This is the last gear of a portable drill: it turns the cutter's spindle with 13 N m at 450 rpm, and must also keep the spindle from being pulled down out of its ball bearing when a cutter sticks. From that bearing's upper face, whose inner ring is 24 mm across, the spindle's seat is 15.025 mm in diameter, with a 5 x 5 x 16 key standing 9.5 mm from the axis and a retaining ring at 20.5 mm. The driving pinion, module 1.25, 13 teeth, profile shift +0.3, runs 31.875 mm away between 9.5 and 21.5 mm; below 8.5 mm a bearing seat comes within 18 mm of the axis, and another gear turns at 21.5 mm. Yearly need: 3,000, running in grease.

The centre distance leaves 38 teeth, with a shift of -0.3 to suit the pinion. At 13 N m the tooth force is 13 / 0.02375 = 550 N. Over a 10.5 mm face that is 42 N/mm² of width times module, modest for case-hardened 16MnCr5.

The toothed rim is 49 mm across and can't go down beside the neighbouring bearing seat. It therefore starts at 10 mm, and a 28 mm hub fills the space below. The hub is also the stop: when the spindle is pulled down, its retaining ring presses the wheel, and the hub rests on the ball bearing. A 2.5 mm chamfer cuts the hub's face to 23 mm, so it touches only the inner ring.

Rim and hub are one turned and hobbed piece, 20.5 mm long, pressed on the seat. The keyway reaches 9.75 mm from the axis, 0.25 mm clear of the key.

CAD program (CadQuery, mm):

```python
"""Output wheel.

z = 0 is the rim's lower face, 10 mm above the ball bearing's upper face.
MAIN_Z (the bearing's underside) and OUTPUT_Z (the rim's) are heights above the drill's sole.
"""

from math import acos, cos, pi, radians, sin, tan
import cadquery as cq

EDGE = 0.5
STAGES = [(0.7, 11, 54), (1, 13, 40), (1.25, 13, 38)]
SHIFT = 0.3
BACKLASH = 0.08
B6203 = (17, 40, 12)
MAIN_Z = 221
OUTPUT_Z = 243
OUTPUT_W = 10.5
OUTPUT_BORE = 15
OUTPUT_HUB_D = 28
HUB_CHAMFER = 2.5
OUTPUT_KEY = (5, 16)


def tip_d(module, teeth, shift=0):
    return module * (teeth + 2 + 2 * shift)


def gear(module, teeth, shift=0):
    """An involute outline of 20 degrees with a tooth on +x."""
    pressure, pitch_r = radians(20), module * teeth / 2
    base, tip, root = pitch_r * cos(pressure), tip_d(module, teeth, shift) / 2, pitch_r + module * (shift - 1.25)

    def flank(r, middle, side):
        roll = acos(min(1, base / r))
        half = (pi / 2 + 2 * shift * tan(pressure) - BACKLASH / module) / teeth + tan(pressure) - pressure - tan(roll) + roll
        return r * cos(middle + side * half), r * sin(middle + side * half)

    radii = [root + (tip - root) * share for share in (0, 0.25, 0.5, 0.75, 1)]
    outline = cq.Workplane("XY").moveTo(*flank(root, 0, -1))
    for i in range(teeth):
        middle, following = 2 * pi * i / teeth, 2 * pi * (i + 1) / teeth
        gap = (middle + following) / 2
        outline = (
            outline
            .spline([flank(r, middle, -1) for r in radii[1:]], includeCurrent=True)
            .threePointArc((tip * cos(middle), tip * sin(middle)), flank(tip, middle, 1))
            .spline([flank(r, middle, 1) for r in radii[-2::-1]], includeCurrent=True)
            .threePointArc((root * cos(gap), root * sin(gap)), flank(root, following, -1))
        )
    return outline.close()


def keyway_to(bore, key):
    return bore / 2 + 0.45 * key[0]


OUTPUT_HUB = OUTPUT_Z - MAIN_Z - B6203[2]
stage = 2
width = OUTPUT_W
bore = OUTPUT_BORE
key = OUTPUT_KEY
hub = OUTPUT_HUB

module, _, teeth = STAGES[stage]
boss = (
    cq.Workplane("XY")
    .circle(OUTPUT_HUB_D / 2)
    .extrude(-hub)
    .faces("<Z")
    .edges()
    .chamfer(HUB_CHAMFER)  # it bears on the inner ring only
)
bottom = cq.Workplane("XY", origin=(0, 0, -hub))
shaft = bottom.circle(bore / 2).extrude(width + hub)
keyway = bottom.box(keyway_to(bore, key), key[0], width + hub, centered=(False, True, False))

result = (
    gear(module, teeth, -SHIFT)
    .extrude(width)
    .union(boss)
    .cut(shaft)
    .edges("%CIRCLE")
    .edges(cq.selectors.RadiusNthSelector(0))
    .chamfer(EDGE)
    .cut(keyway)
)
```
